The control panel of a laboratory chiller has a digital display behind its steel face. This part closes the opening in front of the digits.
- The steel is 1.2 mm thick, with an opening of 40.6 × 30.6 mm.
- A printed film, 0.5 mm thick, is glued over the steel's outer face. Its own opening, on the same centre, is 36 × 26 mm, and all of that must stay clear to look through.
- The film has to lie flat where it passes from the steel to this part.
- The display's circuit board is 12 mm behind the steel's outer face.
- Keep out dust and splashes of water and glycol. It is wiped with a cloth and carries no other load.
- Room temperature up to 30 °C.
- 3,000 are needed a year.

The film can hold this window by itself, so the pane needs no frame, clips or screws. I make it 40 × 30 mm. That drops into the steel's opening with 0.3 mm to spare on each side and reaches 2 mm behind the film all round. The border gives 40 × 30 - 36 × 26 = 264 mm² for glue.

Its front lies flush with the steel's outer face, so the film crosses the joint without a step. The pane is 1.5 mm thick. It therefore stands 0.3 mm behind the steel and leaves 10.5 mm to the circuit board.

The material is acrylic sheet, tinted green. A laser cuts it cleanly in one pass, and a flat pane needs no mould at 3,000 a year. The cut edges are hidden behind the film. The corners have a 1 mm radius.

CAD program (CadQuery, mm):

```python
"""Small window."""

import cadquery as cq

WINDOWS = {"small": ((-133, -31), 36, 26), "large": ((79, -31), 58, 26)}
PANE = 1.5

size = "small"

_, w, h = WINDOWS[size]
result = (
    cq.Workplane("XY")
    .rect(w + 4, h + 4)
    .extrude(PANE)
    .edges("|Z")
    .fillet(1)
)
```
